This is the strike-off blade of a concrete screed: 2,600 mm long, dragged through fresh concrete, and set in height by an actuator near each end. Heights are from its cutting edge, places along it from mid length. Two hanger plates carry it, each on a pin at 755 mm on either side, where it can turn a little about the vertical, with their faces 32 mm behind the blade's front. Each has M8 bolts at 690 and 830 mm, 86 mm up. A spring and its bolt, 36 mm across and centred on the pin, 152 mm up, stand 22 mm forward of each hanger.

At both ends a side wing is bolted to the front with four M8 screws, at 1,220 and 1,275 mm, 19.5 and 165.5 mm up. The heap is about 150 mm high and pushes with 1 kN, at worst all at one end. Operators lift the blade with the head, so it must be light; we need 200 a year.

A plain 3 mm strip would be stiff in height but would bow backward under the heap, so it needs a box along its back. Both in one constant section is a job for an extrusion in 6063-T6. 520 m a year justify a die of its own, and the blade weighs about 5.6 kg.

The face is 185 mm high. The box makes it 32 mm deep and runs from 53 to 120 mm up, which keeps it below the springs and clear of the wings' screws. With the heap at one end, 545 mm beyond the near pin, the far pin holds back 1 kN x 545 / 1,510 = 361 N. The near hanger's inner bolt, 1,445 mm from the far pin, then sees 361 N x 1,445 mm = 522 N m, more than the 470 N m at the outer one. Less the holes, the section modulus there is about 3,840 mm³, so the stress is 136 MPa. 6063-T6 yields at 170 MPa or more.

Tight bolts would crush the 2 mm back wall. Its holes are therefore 14.5 mm, so that spacers can pass through to the front wall, which has 9 mm holes. After that the blade only needs sawing, drilling and coating.

The model, in build123d:

```python
"""Blade; x runs back from its front, y up from the cutting edge, z along it from mid length.

BLADE_Z, BLADE_BOX_Z and HANGER_BOLT_Z are heights above the floor, which lies 15 mm below the edge.
"""

from math import radians, sin, tan
from build123d import *

X = Vector(1, 0, 0)
Y = Vector(0, 1, 0)
SIDES = (-1, 1)
BASE = (Align.CENTER, Align.CENTER, Align.MIN)
CLEAR = {3: 3.2, 4: 4.5, 5: 5.5, 6: 6.6, 8: 9, 12: 13}
UPRIGHT_Y = 755
BLADE_L = 2600
BLADE_Z = 15
BLADE_H = 185
BLADE_T = 3
BLADE_BOX = 32
BLADE_BOX_Z = (68, 135)
BLADE_MID = BLADE_Z + BLADE_H / 2
WING_BOLTS_Y = (1220, 1275)
WING_BOLTS_Z = 73
HANGER_BOLTS = (-65, 75)
HANGER_BOLT_Z = 101
SPACER_HOLE = 14.5


def less(point, datum):
    return (point[0] - datum[0], point[1] - datum[1], *point[2:])


def outline(corners, datum=(0, 0)):
    """A face through corners (u, v) or (u, v, radius), measured from datum."""
    spots = [Vector(*less(c, datum)[:2]) for c in corners]
    runs, edges = [], []
    for k, spot in enumerate(spots):
        radius = corners[k][2] if len(corners[k]) > 2 else 0
        back, on = (spots[k - 1] - spot).normalized(), (spots[(k + 1) % len(spots)] - spot).normalized()
        half = radians(back.get_angle(on)) / 2
        runs.append((spot + back * radius / tan(half), spot + on * radius / tan(half)))
        if radius:
            edges.append(Edge.make_three_point_arc(runs[-1][0], spot + (back + on).normalized() * radius * (1 / sin(half) - 1), runs[-1][1]))
    edges += [Edge.make_line(runs[k - 1][1], run[0]) for k, run in enumerate(runs) if (runs[k - 1][1] - run[0]).length > 1e-6]
    face = Face(Wire.combine(edges)[0])
    return face if face.normal_at().Z > 0 else -face


def aim(point, way, x=None):
    """Puts a piece's origin at point, its z along way."""
    return Plane(origin=point, z_dir=way, x_dir=x or (Y if abs(Vector(way).X) > 0.9 else X - Vector(way) * Vector(way).X)).location


def blade_section():
    (low, high), w = [z - BLADE_Z for z in BLADE_BOX_Z], 2
    outer = [(0, 0), (BLADE_T, 0), (BLADE_T, low), (BLADE_BOX, low), (BLADE_BOX, high), (BLADE_T, high), (BLADE_T, BLADE_H), (0, BLADE_H)]
    return outer, [(BLADE_T, low + w), (BLADE_BOX - w, low + w), (BLADE_BOX - w, high - w), (BLADE_T, high - w)]


def wing_bolts():
    return [(s * y, BLADE_MID + k * WING_BOLTS_Z) for s in SIDES for y in WING_BOLTS_Y for k in SIDES]


def hanger_bolts():
    return [(s * (UPRIGHT_Y + u), HANGER_BOLT_Z) for s in SIDES for u in HANGER_BOLTS]


outer, hollow = blade_section()
with BuildPart() as blade:
    with BuildSketch():
        add(outline(outer))
        add(outline(hollow), mode=Mode.SUBTRACT)
    extrude(amount=BLADE_L / 2, both=True)
    with Locations(*[aim((0, z - BLADE_Z, y), X) for y, z in wing_bolts() + hanger_bolts()]):
        Cylinder(CLEAR[8] / 2, BLADE_BOX, align=BASE, mode=Mode.SUBTRACT)
    with Locations(*[aim((BLADE_T, z - BLADE_Z, y), X) for y, z in hanger_bolts()]):
        Cylinder(SPACER_HOLE / 2, BLADE_BOX, align=BASE, mode=Mode.SUBTRACT)

result = blade.part
```
